- Job: close the rear half of a C-arm's carriage against fingers and fluids. It turns with the carriage.
- Datum: the axis that the carriage turns about is x, forward positive from the isocentre; y is sideways, z up.
- It meets the front cover at y = 500.
- Inside: a support plate whose outer face is at y = 577, and a drive on it that reaches y = 683.
- An arc 120 mm wide, but only 90 mm out to a radius of 720 mm, centred on y = 500, slides through on rollers; its end buffers need the way clear to a radius of 805 mm about the isocentre. Just inside each mouth a guard plate, fixed to the carriage, carries these buffers and reaches to within 7 mm of the arc's back.
- A 92 mm hose comes out of the top near x = −1160, y = 630, leaning 26° forward. The cover must come off with the hose in place. The cuff that holds the hose, under the cover, has a tongue 103 mm wide to fill a slot from the hose to the joint.
- Outside: it swings past a fixed foot with a 45° edge, from x = −1124 at 842 mm below the axis to x = −1332 at 634 mm below.
- 200 a year, visible, wiped daily.

A large, visible shell at 200 a year suits vacuum forming: flame-retardant ABS in its final colour, 3 mm thick once formed, with 1.5° of draft and 12 mm edges. The draw stretches the sheet to about 2.5 times its area, so it starts about 8 mm thick.

The drive sets the depth. The back stands at y = 690, so the inside is at 687 and clears the drive by 4 mm. Higher up, where there is no drive, the cover steps in to y = 600.

A square rear corner at that depth would strike the foot's 45° edge. I slope the corner at 45° too, starting 40 mm from the rear.

The mouths for the arc are routed to a radius of 826 mm and 64 mm either side of its middle, 4 mm clear of its flanks. Behind the arc that leaves 46 mm open for the buffers, which the guard plates close to fingers. Between the mouths, though, the cover's front edge lies beside the arc's 90 mm part, and the same cut leaves 19 mm open there, enough for a finger to reach the rollers. Before the cover is made, that edge must run on to 49 mm from the arc's middle, which leaves 4 mm; only the mouths need the 64 mm. The hose gets a 95 mm hole, and a slot 104 mm wide runs from it to the joint edge, so the cover draws off sideways past the hose. The cuff's tongue fills the slot, with 0.5 mm to spare each side.

Four M4 screws hold it. The three over the support plate stand within 16 mm of one straight line, some 450 mm ahead of the rear edge, so with them alone a pull there would lever the joint open. The fourth therefore stands near the rear, at x = −1150, z = −100, on a standoff 120 mm long from the cast arm that carries the support plate. I ask the arm's designer for a seat there like those under the hose's cuff: 16 mm across, faced at y = 567 and tapped M5 for the standoff's stud.

The model, in FreeCAD, still has the 64 mm cut between the mouths:

```python
"""Back carriage cover. Its origin is the isocentre."""

import math

import FreeCAD as App
import Part
from FreeCAD import Vector

X = Vector(1, 0, 0)
Y = Vector(0, 1, 0)
Z = Vector(0, 0, 1)
WALL = 3
DRAFT = 1.5
EDGE_R = 12
SKIRT = 12
STRUT_HALF = 163
CARRIAGE_BACK = 600
BULGE_Y = 690
CARRIAGE_R = 718
CARRIAGE_SPAN = (148, 198)
FIN_R = 868
FIN_ROOT_X, TOE_ROOT_X, CARRIAGE_REAR_X, MOUTH_R, MOUTH_HALF = -980, -905, -1268, 826, 64
BULGE_SLOPE = 40  # the bulge's rear edge is sloped, and swings past the foot's 45° edge
ARM_PARTING = -1195
ARC_Y = 500
ELBOW_D = 102
CUFF_L = 45
CUFF_LEAN = 26
CUFF_Z = 94
CUFF_SEAT_Y = 567
CUFF_POST_H = 12
HOSE_HOLE = 95
SCREW_D = 4
CLEARANCE = {3: 3.4, 4: 4.5, 5: 5.5, 6: 6.6, 8: 9, 10: 11, 12: 13.5, 16: 18.5, 20: 22}


def polar(radius, angle, side=0):
    """The point at a radius and angle, shifted by side along the tangent."""
    c, s = math.cos(math.radians(angle)), math.sin(math.radians(angle))
    return radius * c - side * s, radius * s + side * c


def on_arc(radius, angle, y=ARC_Y, side=0):
    x, z = polar(radius, angle, side)
    return Vector(x, y, z)


def middle(span):
    return (span[0] + span[1]) / 2


ARM_CUFF_AT = App.Placement(Vector(ARM_PARTING, CUFF_SEAT_Y + CUFF_POST_H + ELBOW_D / 2, CUFF_Z), App.Rotation(Y, CUFF_LEAN))
FIN_SCREWS = [on_arc(832, 155, CARRIAGE_BACK)]
BULGE_SCREWS = [Vector(x, BULGE_Y, z) for x, z in ((-820, -110), (-775, 90))]
REAR_SCREWS = [Vector(-1150, BULGE_Y, -100)]


def outline(corners, origin, u, v, grow=0):
    """A wire through counterclockwise corners (u, v) or (u, v, radius), moved outwards by grow."""
    points, bends, edges = [origin + u * c[0] + v * c[1] for c in corners], [], []
    for k, corner in enumerate(corners):
        here, radius = points[k], corner[2] if len(corner) > 2 else 0
        back, on = (points[k - 1] - here).normalize(), (points[(k + 1) % len(points)] - here).normalize()
        half = back.getAngle(on) / 2
        inward = (back + on).normalize()
        turn = 1 if on.cross(back).dot(u.cross(v)) > 0 else -1  # -1 at a hollow corner
        here = here - inward * (turn * grow / math.sin(half))
        if radius:
            radius += turn * grow
        reach = radius / math.tan(half)
        bends.append((here + back * reach, here + inward * (radius / math.sin(half) - radius), here + on * reach, radius))
    for k, (start, mid, end, radius) in enumerate(bends):
        edges.append(Part.LineSegment(bends[k - 1][2], start).toShape())
        if radius:
            edges.append(Part.Arc(start, mid, end).toShape())
    return Part.Wire(edges)


def clearance(places, d=SCREW_D, grip=WALL):
    """The countersunk holes for screws whose heads are flush at the places."""
    r, head = CLEARANCE[d] / 2, 1.12 * d
    tools = []
    for p in places:
        tools.append(Part.makeCylinder(r, grip + 0.5, p, -Y))
        tools.append(Part.makeCone(head, r, head - r, p, -Y))
    return tools


def tub(corners, depth, edge, inset, crown, draft=DRAFT):
    """The body of a formed cover: a drafted prism on its parting plane with its top edge rounded, and a skirt below.
    inset gives the room inside; crown is a solid that shapes the top."""
    slope, below = math.tan(math.radians(draft)), SKIRT + inset
    sections = [outline(corners, Vector(0, ARC_Y + h, 0), X, Z, -h * slope - inset * math.hypot(1, slope)) for h in (-below, depth - inset)]
    body = Part.makeLoft(sections, True, True).common(crown).removeSplitter()
    top = [f for f in body.Faces if min(v.Y for v in f.Vertexes) > ARC_Y + 1 - below]
    rim = [e for f in top for e in f.Edges if sum(any(e.isSame(o) for o in g.Edges) for g in top) == 1]
    return body.makeFillet(edge - inset, rim)


def crown(corners, inset, reach=2000):
    """A side view, drawn far out both ways, that shapes the top of a tub."""
    return Part.Face(outline(corners, Vector(-reach, 0, 0), Y, Z, -inset)).extrude(Vector(2 * reach, 0, 0))


def carriage_corners(rear=CARRIAGE_REAR_X):
    """The carriage from the side: the strut's band, the fin above, the toe below, and the edge that follows the arc."""
    top, low = CARRIAGE_SPAN
    half, lead = (low - top) / 2 - 3, CARRIAGE_R * math.tan(math.radians(3))
    return [(rear, -STRUT_HALF - 2, 20), (TOE_ROOT_X - 20, -STRUT_HALF - 2, 110), (*polar(FIN_R, low), 30), (*polar(CARRIAGE_R, low - 3, lead), 20),
            (*polar(CARRIAGE_R / math.cos(math.radians(half)), middle(CARRIAGE_SPAN)), CARRIAGE_R), (*polar(CARRIAGE_R, top + 3, -lead), 20),
            (*polar(FIN_R + 8, top), 30), (*polar(FIN_R + 60, top + 11), 400), (FIN_ROOT_X, STRUT_HALF + 2, 40), (rear, STRUT_HALF + 2, 20)]


def carriage_back_form(inset):
    end_view = [(ARC_Y - 100, -400), (BULGE_Y, -400), (BULGE_Y, 175, 80), (CARRIAGE_BACK, 305, 80), (CARRIAGE_BACK, 600), (ARC_Y - 100, 600)]
    # the upper end of the 45° slope at the rear
    x, y = CARRIAGE_REAR_X + BULGE_SLOPE + inset * (math.sqrt(2) - 1), BULGE_Y - inset
    side = [Vector(x - 500, y - 500, -1000), Vector(0, y - 500, -1000), Vector(0, y + 100, -1000), Vector(x + 100, y + 100, -1000)]
    before_slope = Part.Face(Part.makePolygon(side + side[:1])).extrude(Vector(0, 0, 2000))
    top = crown(end_view, inset).common(before_slope)
    ridge = [e for e in top.Edges if abs(e.CenterOfMass.x - x) < 0.1 and abs(e.CenterOfMass.y - y) < 0.1]
    top = top.makeFillet(30 - inset, ridge)
    return tub(carriage_corners(), BULGE_Y - ARC_Y + 10, EDGE_R, inset, top)


def arc_mouth():
    """The way of the arc, its belt and its buffers through the carriage covers."""
    return Part.makeCylinder(MOUTH_R, 2 * MOUTH_HALF, Vector(0, ARC_Y - MOUTH_HALF, 0), Y)


HOSE_SLOT_X, HOSE_SLOT_L = (-1213, -1109), 118  # the cover comes off past the hose; a tongue on the cuff fills the slot


def hose_slot():
    (left, right), low, high = HOSE_SLOT_X, STRUT_HALF - 18, STRUT_HALF + 16
    corners = [(left, low, 11), (right, low, 11), (right, high, 11), (left, high, 11)]
    return Part.Face(outline(corners, Vector(0, ARC_Y, 0), X, Z)).extrude(Vector(0, HOSE_SLOT_L, 0))


# The wall of the formed cover, trimmed at the parting plane
part = carriage_back_form(0).cut(carriage_back_form(WALL))
part = part.cut(Part.makeBox(1000, 100, 1000, Vector(-1500, ARC_Y - 100, -500)))

part = part.cut(arc_mouth())

hose_hole = Part.makeCylinder((HOSE_HOLE - 0.1) / 2, 2.5 * CUFF_L - (CUFF_L - 10), Vector(0, 0, CUFF_L - 10))
part = part.cut(hose_hole.transformed(ARM_CUFF_AT.toMatrix()))
part = part.cut(hose_slot())

for tool in clearance(FIN_SCREWS + BULGE_SCREWS + REAR_SCREWS):
    part = part.cut(tool)

result = part.removeSplitter()
Part.show(result)
```
